In a robot's shoulder, six cables roll round the reducer, and a hard stop works inside them. This part separates the two and is the stop's fixed half.

Heights are from the top of the reducer's flange:
- Flange Ø159, held by sixteen M6 screws on Ø147, whose length is free. Fixed front Ø136, 19 high. Turning output Ø112, 22 high.
- The arm turns above: a boss of Ø106.2, a lug reaching Ø131.2, and a ceiling at 55 inside Ø131.2 and at 62 outside it.
- The cables, 2.6 to 4.8 mm thick, need the room from Ø161 outward, with a smooth wall.
- Two crushable pads on the arm, 12 wide with R6 noses, 24 to 55 high, travel at radius 60.6. They must land on faces 25 mm apart, centred at the top.
- A crash brings up to 1,600 N m.

Yearly need: 300.

One ring does both jobs. It is turned from 6061 tube, and its lug is milled. The bore of 136.2 mm centres it on the reducer's front, and the outside of 161 mm is the cables' smooth wall. At 61 mm high it leaves 1 mm under the ceiling, too little for the thinnest cable.

The reducer's own screws pass through and bear at 54 mm. A rim 1 mm thick and 7 mm high hides their 6 mm heads from the cables. At 10 kN a screw and friction of 0.15 they hold 16 × 10 × 0.15 × 73.5 = 1,764 N m, more than the crash brings.

The lug reaches 12.5 mm inward, from 23 to 54 mm high. It clears the turning output by 1 mm and the boss by 2.5 mm. Its flanks are hollowed to R7.5 to seat the pads' R6 noses. The crash force is 1,600 / 0.0606 = 26.4 kN. Over 25 × 31 mm that is 34 MPa in shear. It also pushes the whole ring sideways, with more than the screws' friction of 16 × 10 × 0.15 = 24 kN. The ring can then slip within its 0.2 mm of play until its bore lies against the reducer's front. The front takes the push, and the screws still hold the torque.

The model, in CadQuery:

```python
"""J2 guide ring."""

import math
import cadquery as cq

CLEAR = {3: 3.4, 4: 4.5, 5: 5.5, 6: 6.6, 8: 9, 10: 11, 16: 18}  # ISO 273 medium
LEAD_IN = 0.8
J2_UNIT = {"flange_t": 22, "circle": 147, "count": 16, "screw": 6, "body": 136, "face": 44}
J2_SEAT = 58
J2_CHANNEL = {"r": 88.5, "width": 16, "floor": J2_SEAT}
ROOF_Y = 142
TRACK_W, TRACK_Y, TRACK_GAP, LUG_W, LUG_REACH = 15, 135, 1, 25, 12.5  # the track's width and floor, the ring's gap to the arm, a lug's length along the track and its reach across it
GUIDE_RIM = 1
GUIDE_PLAY = 0.2


def sin(degrees):
    return math.sin(math.radians(degrees))


def cos(degrees):
    return math.cos(math.radians(degrees))


def polar(r, degrees):
    return r * cos(degrees), r * sin(degrees)


def arc_angle(length, radius):
    return math.degrees(length / radius)


def hub_face(hub):
    return hub["channel"]["floor"] + hub["unit"]["face"]


def track_radius(hub):
    return (hub["unit"]["body"] + GUIDE_PLAY - TRACK_W) / 2


def on_track(hub, length):
    return arc_angle(length, track_radius(hub))


def with_lug(hub, side, start, end):
    """The track's inner (-1) or outer (1) wall, with a lug that reaches across it. The lug's flanks are hollow about two angles, to seat the pads' round ends."""
    track, hollow = track_radius(hub), TRACK_W / 2
    wall, tip, middle = track + side * hollow, track + side * (hollow - LUG_REACH), (start + end) / 2
    lean = math.degrees(math.acos((track ** 2 + tip ** 2 - hollow ** 2) / (2 * track * tip)))

    def flank(angle, way):
        x, y = polar(track, angle)
        dx, dy = polar(hollow, angle + 90 * way)
        return polar(wall, angle), (x + dx, y + dy), polar(tip, angle + lean * way)

    first, last = flank(start, 1), flank(end, -1)
    return (
        cq.Workplane("XY")
        .moveTo(*first[0])
        .threePointArc(first[1], first[2])
        .threePointArc(polar(tip, middle), last[2])
        .threePointArc(last[1], last[0])
        .threePointArc(polar(wall, middle + 180), first[0])
        .close()
    )


def guide_foot(hub):
    """The top of the reducer's flange."""
    return hub["channel"]["floor"] + hub["unit"]["flange_t"]


def guide_sizes(hub):
    """A guide ring's inner and outer radius, and the heights of its lug's underside, its screws' seat and its rim."""
    return track_radius(hub) + TRACK_W / 2, hub["channel"]["r"] - hub["channel"]["width"] / 2, *[y - guide_foot(hub) for y in (hub_face(hub) + TRACK_GAP, TRACK_Y - TRACK_GAP, ROOF_Y - TRACK_GAP)]


def guide_bore(hub):
    """With the lug on +x."""
    half = on_track(hub, (LUG_W + TRACK_W) / 2)
    return with_lug(hub, 1, -half, half)


def guide_holes(hub):
    unit = hub["unit"]
    return (
        cq.Workplane("XY")
        .polarArray(unit["circle"] / 2, 180 / unit["count"], 360, unit["count"])
        .circle(CLEAR[unit["screw"]] / 2)
    )


hub = {"channel": J2_CHANNEL, "unit": J2_UNIT}

inner, outer, lug, seat, top = guide_sizes(hub)
guide = (
    cq.Workplane("XZ")
    .polyline([
        (inner + LEAD_IN, 0), (outer - 1, 0), (outer, 1), (outer, top), (outer - GUIDE_RIM, top), (outer - GUIDE_RIM, seat),
        (inner - LUG_REACH, seat), (inner - LUG_REACH, lug), (inner, lug), (inner, LEAD_IN),
    ])
    .close()
    .revolve(360, (0, 0, 0), (0, 1, 0))
    .cut(guide_bore(hub).extrude(seat))
    .cut(guide_holes(hub).extrude(seat))
)

result = guide
```
